This mount joins a propeller motor, its thrust bearing and two fin servos into one unit that slides into a tail cone. x = 0 is the cone's front face, positive forward; (y, z) from the shaft's axis.

The cone has a 106 H8 bore. A hull flange with a 100 mm bore clamps the mount at x = 6, with six M4 screws, evenly spaced from the top on a 57.5 mm radius, inside a 128 mm socket. A 4 mm dowel at (−57.5, 0) sets its angle. The cone's face also has three M3 threads, at (57.5, 0) and (−28.8, ±49.8).

The bearing, 22 × 7, lies at x = 0 to 7 and takes 150 N forward. The stator, 70 mm across, lies at x = 17 to 27; its windings stand 5 mm out at both ends, and the rotor's air gap is 0.6 mm. A 10 mm shaft passes aft.

Servo carriers seat at x = −3, each on one M4 screw, at (−15.9, 18.8) and (−18.8, −15.9), with two 4 mm dowels 9 mm either side, along y at the first and along z at the second. Their leads must pass forward. 60 a year, dry.

The air gap rules: 0.6 mm leaves little for bearing and stator to be out of line. I bore both seats in one chucking, from the front, in one piece of 6061-T6. That also conducts the motor's heat to the cone.

A 3 mm long pilot enters the cone's bore, and a 6 mm flange is clamped between cone and hull. Three countersunk M3 screws hold the unit until the hull goes on, with their heads flush under it.

The bearing sits against an 18 mm opening aft and a circlip forward. The thrust goes forward, so the circlip takes the 150 N, which is little for its size. Round the stator the wall is 3.5 mm.

The middle is 13 mm thick, enough to sink the carriers' screw heads 5 mm and still guide their dowels. Those dowels fix the servos' places without adjustment. Two 11.5 mm holes outside the stator let the servo leads through.

CAD program (build123d, mm):

```python
"""Motor mount. Pilots in the cone; it holds the thrust bearing and the stator, and the servos' carriers are dowelled to it. The cone's front face, the brief's x = 0, is at x = 242 here."""

import math
from build123d import *

FIN_X = 161
TOP, STARBOARD, BELLY, PORT = 0, 90, 180, 270  # angles about the hull's axis
CLEAR = {3: 3.4, 4: 4.5, 5: 5.5}
SUNK = {3: 6.9, 4: 9.3, 5: 11.5}  # countersinks for ISO 10642
SINK = 0.1  # a countersunk head lies this far under the face
EDGE = 0.5  # lead-in chamfers
KEY_D = 4
CONE_SPIGOT_R = 64
CONE_SCREW_R = 57.5
CONE_SCREW_ANGLES = range(0, 360, 60)
CONE_BORE_R = 53
FORE_BEARING, FORE_BEARING_X, CLIP_D, CLIP_W = (22, 7, 12.5), 242, 23, 1.1  # 608, and DIN 472 22 x 1
MOUNT_X, MOUNT_FLANGE, MOUNT_SHOULDER_D, MOUNT_FLOOR, MOUNT_R, MOUNT_END = 239, (242, 248), 18, 252, 38.5, 272
MOUNT_SPIGOT_R = CONE_BORE_R - 0.04
MOUNT_SCREW_ANGLES = (30, 150, 270)
MOUNT_WAY_R = 44.5
MOUNT_WAY_D = 11.5
MOUNT_WAY_ANGLES = (72, 162)
MOUNT_PIN_ANGLE = 90
DOWEL_PLAY = 0.05
STATOR_X = 259
STATOR_D = 70
BOND = 0.05
HUB_X = FORE_BEARING_X + FORE_BEARING[1]
GEAR_Z = 37.2
MODULE = 1
SECTOR_TEETH = 48
PINION_TEETH = 24
MESH_ANGLE = -26.25
CENTRES = MODULE * (SECTOR_TEETH + PINION_TEETH) / 2
SPLINE_TOP = 15.4
SPLINE_IN = 3.5
SERVO_Z = GEAR_Z + SPLINE_IN - SPLINE_TOP
CARRIER_H = 13
CARRIER_PIN_Y = 9
CARRIER_SEAT = 5


def axial(x, y, z, way=1):
    """On a face across the hull, with z pointing forward (1) or aft (-1)."""
    return Location((x, y, z), (0, 90 * way, 0))


def circle_of(x, r, angles, way=1):
    return [axial(x, -r * math.sin(math.radians(a)), r * math.cos(math.radians(a)), way) for a in angles]


def polar(r, angle):
    return r * math.cos(math.radians(angle)), r * math.sin(math.radians(angle))


def each(outer, inner):
    return [a * b for a in outer for b in inner]


def lifted(places, by):
    return [p * Pos(0, 0, by) for p in places]


FIN_ANGLES = (TOP, BELLY, STARBOARD, PORT)
SERVO_PLACE = Location((*polar(CENTRES, MESH_ANGLE), SERVO_Z), (0, 0, 180))
CARRIER_END = SERVO_PLACE.position.X + FIN_X - MOUNT_X
CARRIER_SCREW, *CARRIER_PINS = (axial(CARRIER_END, y, -CARRIER_H / 2, -1) for y in (0, -CARRIER_PIN_Y, CARRIER_PIN_Y))
FINS = [Pos(FIN_X, 0, 0) * Rot(a, 0, 0) for a in FIN_ANGLES]
PAIRS = FINS[::2]  # rudder, elevator
SERVOS = each(PAIRS, [SERVO_PLACE])
MOUNT_SCREW_HOLES, MOUNT_PIN_HOLES = (lifted(each(SERVOS, holes), MOUNT_FLOOR - MOUNT_X) for holes in ([CARRIER_SCREW], CARRIER_PINS))
MOUNT_OUTSIDE = [(MOUNT_X, MOUNT_SPIGOT_R - EDGE), (MOUNT_X + EDGE, MOUNT_SPIGOT_R), (MOUNT_FLANGE[0], MOUNT_SPIGOT_R), (MOUNT_FLANGE[0], CONE_SPIGOT_R - 0.3),
                 (MOUNT_FLANGE[1], CONE_SPIGOT_R - 0.3), (MOUNT_FLANGE[1], MOUNT_R), (MOUNT_END - EDGE, MOUNT_R), (MOUNT_END, MOUNT_R - EDGE)]
MOUNT_INSIDE = [(MOUNT_X, MOUNT_SHOULDER_D / 2), (FORE_BEARING_X, MOUNT_SHOULDER_D / 2), (FORE_BEARING_X, FORE_BEARING[0] / 2), (MOUNT_FLOOR - EDGE, FORE_BEARING[0] / 2),
                (MOUNT_FLOOR, FORE_BEARING[0] / 2 + EDGE), (MOUNT_FLOOR, STATOR_D / 2 - 1), (STATOR_X, STATOR_D / 2 - 1), (STATOR_X, (STATOR_D + BOND) / 2),
                (MOUNT_END - EDGE, (STATOR_D + BOND) / 2), (MOUNT_END, STATOR_D / 2 + EDGE)]
MOUNT_CLIP = [(HUB_X, HUB_X + CLIP_W, CLIP_D / 2)]


def half_section(outside, inside=None, plane=Plane.XY):
    """The face between two turned profiles, or between one and its axis."""
    inside = inside or [(outside[0][0], 0), (outside[-1][0], 0)]
    points = [*outside, *reversed(inside), outside[0][:2]]
    with BuildSketch(plane) as section:
        with BuildLine():
            for a, b in zip(points, points[1:]):
                if len(b) == 3:
                    RadiusArc(a[:2], b[:2], b[2])
                elif math.dist(a[:2], b) > 1e-6:
                    Line(a[:2], b)
        make_face()
    return section.sketch.face()


def groove_sections(grooves, open_to):
    """Square grooves (from, to, radius of the floor), open toward the radius open_to."""
    with BuildSketch() as sections:
        for a, b, r in grooves:
            with Locations(((a + b) / 2, (r + open_to) / 2)):
                Rectangle(b - a, abs(open_to - r))
    return sections.sketch.faces()


def drill_point(d):
    return d / 2 / math.tan(math.radians(59))


class Bore(BasePartObject):
    """A hole down z in steps of (diameter, depth), cut at the active places; it starts a little above a curved face."""

    def __init__(self, *steps, point=False, sunk=None, above=1.5):
        points, top = [(above, 0)], above
        if sunk:
            points += [(above, sunk / 2), (0, sunk / 2)]
            top = (steps[0][0] - sunk) / 2
        for d, depth in steps:
            points += [(top, d / 2), (-depth, d / 2)]
            top = -depth
        points.append((top - drill_point(steps[-1][0]) * point, 0))
        face = Face(Wire.make_polygon([(r, 0, z) for z, r in points]))
        super().__init__(Solid.revolve(face, 360, Axis.Z).rotate(Axis.Z, 10), mode=Mode.SUBTRACT)


def countersunk(d, depth):
    Bore((CLEAR[d], depth), sunk=SUNK[d])


def sunk(places):
    return lifted(places, -SINK)


with BuildPart() as mount:
    revolve(half_section(MOUNT_OUTSIDE, MOUNT_INSIDE), Axis.X)
    revolve(groove_sections(MOUNT_CLIP, MOUNT_SHOULDER_D / 2), Axis.X, mode=Mode.SUBTRACT)
    for d, r, angles in ((CLEAR[4], CONE_SCREW_R, CONE_SCREW_ANGLES), (MOUNT_WAY_D, MOUNT_WAY_R, MOUNT_WAY_ANGLES), (KEY_D + DOWEL_PLAY, CONE_SCREW_R, [MOUNT_PIN_ANGLE])):
        with Locations(*circle_of(MOUNT_FLANGE[1], r, angles)):
            Bore((d, MOUNT_FLANGE[1] - MOUNT_X))
    with Locations(*circle_of(MOUNT_FLANGE[1], CONE_SCREW_R, MOUNT_SCREW_ANGLES)):
        countersunk(3, MOUNT_FLANGE[1] - MOUNT_X)
    with Locations(*MOUNT_SCREW_HOLES):
        Bore((8, CARRIER_SEAT), (CLEAR[4], MOUNT_FLOOR - MOUNT_X))
    with Locations(*MOUNT_PIN_HOLES):
        Bore((KEY_D + DOWEL_PLAY, MOUNT_FLOOR - MOUNT_X))

result = mount.part
```
